To service a drone's tilting rotor pod, the crew takes off one half of its streamlined cover; 160 a year. In mm from the tilt axis at the wing tip (x outboard, y to this half's side, z to the pod's nose), it meets the other half at y 0 and a fixed collar, 34 thick, at x 116.2. Inside are frame plates at x 5 to 13 and 77 to 85, reaching y 20.3 at the axis, 14 at z 83 and 11 at z −102; bars with M3 threads at x 45, z ±78, faces at y 8; a servo 20 wide, at z 26 to 66, out to x 114.5; a fixed gear, 50 across on the axis, at x 64.5 to 72.5; and a controller, at x 19 to 71 and out to y 17.5 from z −74 up, whose cooling fins, 39 wide about x 45, reach y 30 at z −69 to −41. A fixed 37 flange lies at x 0 to 3, motor leads leave at z −102, and 100 km/h presses with about 12 N.

It is a double-curved cover with hardly any load. Printing in nylon powder gives that shape, its bosses and its ribs without a mould.

- The wall is 1.2 mm, and 1.6 at both ends, where the shape turns fast.
- Two ribs 3 mm wide and 70 long back the cover on the edges of the frame plates, drawn with 0.05 mm of play. The bosses meet the bars first and place the cover in y; the screws, with 0.2 mm of play either way in their 3.4 mm holes, place it in x and z. Powder printing holds only about 0.3 mm, so a rib, or the edge toward the other half, that comes out proud is filed until both bosses seat.
- Two M3 screws go through bosses into the bars at z ±78. That is all that has to come out for service.
- A vent of 42 × 37 mm lets the controller's fins stand out into the air, with 1.4 mm free at each side.
- The inboard end has half of a 38.5 mm hole round the fixed flange, 0.75 mm clear, so the pod can turn and little dirt gets in.
- The tail is open for the frame plates and the motor's leads.
- The outer edge stops 0.4 mm short of the collar. The screws' play lets the crew even out this seam before they tighten them.

CAD program (FreeCAD, mm):

```python
"""Pod shell B. The service cover.

The origin is the brief's, but this half lies toward -y. Shell A is the other half, whose collar holds a fin; the cheeks are the frame plates.
"""

import FreeCAD as App
import Part
from FreeCAD import Vector

POD_ROWS = (
    (1.5, 113, -102, 53, 28, 0.45, 2.5),
    (16, 114, -102, 55, 42, 0.45, 2.5),
    (30, 114, -102, 56, 54, 0.45, 2.5),
    (45, 114, -102, 57, 57, 0.45, 2.5),
    (59, 113, -102, 57, 54, 0.45, 2.5),
    (73, 111, -102, 56, 42, 0.45, 2.5),
    (87, 107, -102, 51, 26, 0.43, 2.4),
    (101, 102, -102, 43, 13, 0.41, 2.2),
    (116, 95, -102, 34, 5, 0.38, 2.1),
    (130, 87, -103, 28, 2, 0.36, 2),
)
POD_WALL = 1.2
COLLAR_WALL = 1.6
POD_WALLS = (*[COLLAR_WALL] * 2, *[POD_WALL] * 5, *[COLLAR_WALL] * 2)  # row by row: thicker at both ends, where the shape turns fast
COLLAR_X, SEAM = 116.2, 0.4  # from here outward shell A goes right round the fin's plug
VENT = (42, -70, -33)  # in both flanks, round the controller's fins: width, bottom and top
MOTOR_X, TIE_Z, SHELL_SEATS = 45, 78, (22, 27)  # the shell's screws go into the tie bars
SADDLE, SADDLE_PLAY = (70, 3), 0.05  # ribs that back each shell on the cheeks
FLANGE_D = 37
CHEEK, CHEEK_X, CHEEK_BOSS, CHEEK_TOP, CHEEK_FOOT, CHEEK_ENDS = 8, (5, 85), 41, 83, -102.5, (28, 22)
TIE_W = 16
MOTOR_D = 60
LEAD_R = 21
M3 = 3.4
OUT = Vector(0, -1, 0)


def thinner(row, wall, x=None):
    """The row that lies a wall inside this one."""
    at, top, bottom, thick, base, crest, full = row
    lift = wall + 3.5 * max(0, 2 * wall + 1 - base)
    return at if x is None else x, top - 1.25 * wall, bottom + lift, thick - 2 * wall, max(base - 2 * wall, 1), crest, full


def pod_section(row, past=0.0):
    """The half of a row's aerofoil toward -y, reaching so far past the middle."""
    x, top, bottom, thick, base, crest, full = row
    points = []
    for k in range(13):
        u = (k / 12) ** 2
        if u < crest:
            half = thick / 2 * (1 - (1 - u / crest) ** full) ** 0.5
        else:
            half = base / 2 + (thick - base) / 2 * (1 - ((u - crest) / (1 - crest)) ** 1.9)
        points.append(Vector(x, past * (1 - u) ** 60 - half, top + (bottom - top) * u))
    line = Part.BSplineCurve()
    line.interpolate(Points=points, Parameters=[float(k) for k in range(len(points))])
    heel = Vector(x, past, bottom)
    return Part.Wire([
        line.toShape(),
        Part.LineSegment(points[-1], heel).toShape(),
        Part.LineSegment(heel, points[0]).toShape(),
    ])


def pod_loft(sections):
    return Part.makeLoft(sections, True, False, False, 8)


def make_saddle(x):
    """A rib round the flank of the cheek whose middle is at x."""
    length, thick = SADDLE
    start = x - thick / 2
    flank = [
        (CHEEK_FOOT, CHEEK_ENDS[1] / 2 + SADDLE_PLAY),
        (0, CHEEK_BOSS / 2 + SADDLE_PLAY),
        (CHEEK_TOP, CHEEK_ENDS[0] / 2 + SADDLE_PLAY),
    ]
    points = [Vector(start, -y, z) for z, y in flank] + [Vector(start, y, z) for z, y in flank[::-1]]
    cheek = Part.Face(Part.makePolygon(points + points[:1])).extrude(Vector(thick, 0, 0))
    cheek = cheek.makeFillet(60, [e for e in cheek.Edges if abs(e.CenterOfMass.z) < 0.01])
    rib = Part.makeBox(thick, CHEEK_BOSS, length, Vector(start, -CHEEK_BOSS, -length / 2))
    return rib.cut(cheek)


first = POD_ROWS[0]
room = [thinner(first, POD_WALLS[0], first[0] + POD_WALL), *map(thinner, POD_ROWS[1:], POD_WALLS[1:])]
screws = [Vector(MOTOR_X, -TIE_W / 2, z) for z in (TIE_Z, -TIE_Z)]
cheeks = (CHEEK_X[0] + CHEEK / 2, CHEEK_X[1] - CHEEK / 2)

# the room inside, less the screws' bosses and the saddles
hollow = pod_loft([pod_section(row, 1) for row in room])
for place in screws:
    hollow = hollow.cut(Part.makeCylinder(3.6, 30, place, OUT))
    hollow = hollow.cut(Part.makeCylinder(5.5, 20, place + OUT * 10, OUT))
for x in cheeks:
    hollow = hollow.cut(make_saddle(x))

shell = pod_loft([pod_section(row) for row in POD_ROWS]).cut(hollow)
shell = shell.cut(Part.makeCylinder(FLANGE_D / 2 + 0.75, 2 * CHEEK_X[0], Vector(-CHEEK_X[0], 0, 0), Vector(1, 0, 0)))

# ways for the cheeks, the motor's screws and its leads
floor = first[2] - 1
shell = shell.cut(Part.makeCylinder(LEAD_R + 4, POD_WALL + 2, Vector(MOTOR_X, 0, floor)))
way_x, way_y = CHEEK + 0.8, CHEEK_ENDS[1] + 1.2
for x in cheeks:
    shell = shell.cut(Part.makeBox(way_x, way_y, POD_WALL + 2, Vector(x - way_x / 2, -way_y / 2, floor)))

vent = Part.makeBox(VENT[0], MOTOR_D, VENT[2] - VENT[1], Vector(MOTOR_X - VENT[0] / 2, -MOTOR_D, VENT[1]))
vent = vent.makeFillet(2, [e for e in vent.Edges if abs(e.CenterOfMass.y + MOTOR_D / 2) < 0.01])
shell = shell.cut(vent)

for place, seat in zip(screws, SHELL_SEATS):
    shell = shell.cut(Part.makeCylinder(M3 / 2, 30, place, OUT))
    shell = shell.cut(Part.makeCylinder(3.2, 10, place + OUT * (seat - TIE_W / 2), OUT))

# the shell ends at the collar
result = shell.common(Part.makeBox(COLLAR_X - SEAM, 2 * MOTOR_D, 4 * MOTOR_D, Vector(0, -MOTOR_D, -2 * MOTOR_D)))
Part.show(result)
```
